- Job: bring 5 A at 250 V AC from a relay socket up to one fixed contact. 8,000,000 a year.
- Datum: lower end at z = 0, centreline y = 0.
- Socket: takes a flat blade 2.6 wide, 0.5 thick, up to z = 6.4.
- Plastic base: a slot 3.05 x 0.49 runs from z = 7.6 to the deck at z = 12.0. Below z = 7.6 it opens into a recess 4.0 x 1.2. The part goes in from above.
- Fixed contact: shank 1.2 diameter at z = 16.0, head 2.4 diameter on one face, riveted on the other.
- Room: moving parts pass above z = 18.5; a cover wall stands 2.8 to one side of the centreline.
- Loads: 7.5 N downward when the relay is pulled out, an upward push when it is plugged in, 0.25 N at the contact.
- The contact's position must be adjustable by a tenth or two after fitting.

The socket fixes the thickness at 0.5 mm, and nothing here needs a bend, so the part is a flat blank, pierced and blanked from brass strip and silver plated.

Its outline does the locating. A 3.0 mm shank fills the slot, and the post above widens to 3.5, which leaves a 0.25 mm shoulder each side on the deck. Beside the 3.05 mm slot they bear on 0.225 mm² in all, so at 7.5 N they press on the plastic with 7.5/0.225 = 33 MPa. Against the upward push, the shank's lower corners are staked out by 0.3 mm each side under the slot, inside the recess.

The contact hole is 1.3 mm, and the post ends at z = 17.7, so the 2.4 mm head is backed all round and the moving parts stay clear. The post stands free above the deck and can be bent to set the contact. The blade's end has 1.2 mm corner radii to enter the socket. It also has a 1.0 x 2.2 eye, which leaves 0.8 mm² of brass beside it.

The part in build123d (millimetres):

```python
"""Contact terminal."""

from build123d import *

PIN_W, PIN_T, PIN_L = 2.6, 0.5, 6.4
EYE_W, EYE_L, EYE_Z = 1.0, 2.2, 2.0
SHANK_W, POST_W, COIL_POST_W = 3.0, 3.5, 4.4
POST_TOP, COIL_TOP = 17.7, 15.6
TAB_W = 1.9
LEAN_Z = 12.2
SHOULDER_Z = (10.2, 10.9)  # only for the common terminal, whose shoulder is sunk in the deck
DECK_Z = 12.0
STAKE_Z = 7.6  # floor of the staking recesses
PLAY = 0.1
CONTACT_Z = 16.0
CONTACT_SHANK = 1.2


def flipped(corners):
    return [(-x, y, r) for x, y, r in reversed(corners)]


def both_sides(half):
    """A symmetric outline from its right half; corners are (x, y, radius)."""
    return [*half, *flipped(half)]


def rounded(corners):
    with BuildSketch() as sketch:
        Polygon(*[c[:2] for c in corners], align=None)
        for x, y, r in corners:
            if r:
                fillet(sketch.vertices().sort_by_distance((x, y, 0))[0], r)
    return sketch.sketch


TERMINAL_HOLES = {"contact": [(0, CONTACT_Z, CONTACT_SHANK + PLAY)], "common": [], "coil": []}


def terminal_half(kind, staked):
    """Pin, shank and post; the common terminal up to its bend. Staking spreads the shank's lower corners under the base."""
    pin, shank, post = PIN_W / 2, SHANK_W / 2, POST_W / 2
    foot = [(pin, 0, 1.2), (pin, PIN_L + 0.1, 0), (shank, PIN_L + 0.3, 0)]
    if staked:
        foot[1:] = [(pin, STAKE_Z - 0.55, 0), (shank + 0.3, STAKE_Z - 0.25, 0), (shank + 0.3, STAKE_Z, 0), (shank, STAKE_Z, 0)]
    if kind == "common":
        seat, top = SHOULDER_Z
        return [*foot, (shank, seat, 0), (post, seat, 0), (post, top, 0.3), (TAB_W / 2, top, 0.3), (TAB_W / 2, LEAN_Z, 0)]
    post, top = (post, POST_TOP) if kind == "contact" else (COIL_POST_W / 2, COIL_TOP)
    return [*foot, (shank, DECK_Z, 0), (post, DECK_Z, 0), (post, top, 0.8)]


def pierced(corners, holes):
    """A blank with round holes (x, y, diameter)."""
    with BuildSketch() as sketch:
        add(rounded(corners))
        for x, y, d in holes:
            with Locations((x, y)):
                Circle(d / 2, mode=Mode.SUBTRACT)
    return sketch.sketch


staked = True
kind = "contact"
staked = staked

with BuildPart() as terminal:
    with BuildSketch(Plane.YZ):
        add(pierced(both_sides(terminal_half(kind, staked)), TERMINAL_HOLES[kind]))
        with Locations((0, EYE_Z)):
            SlotOverall(EYE_L, EYE_W, rotation=90, mode=Mode.SUBTRACT)
    extrude(amount=PIN_T / 2, both=True)

result = terminal.part
```
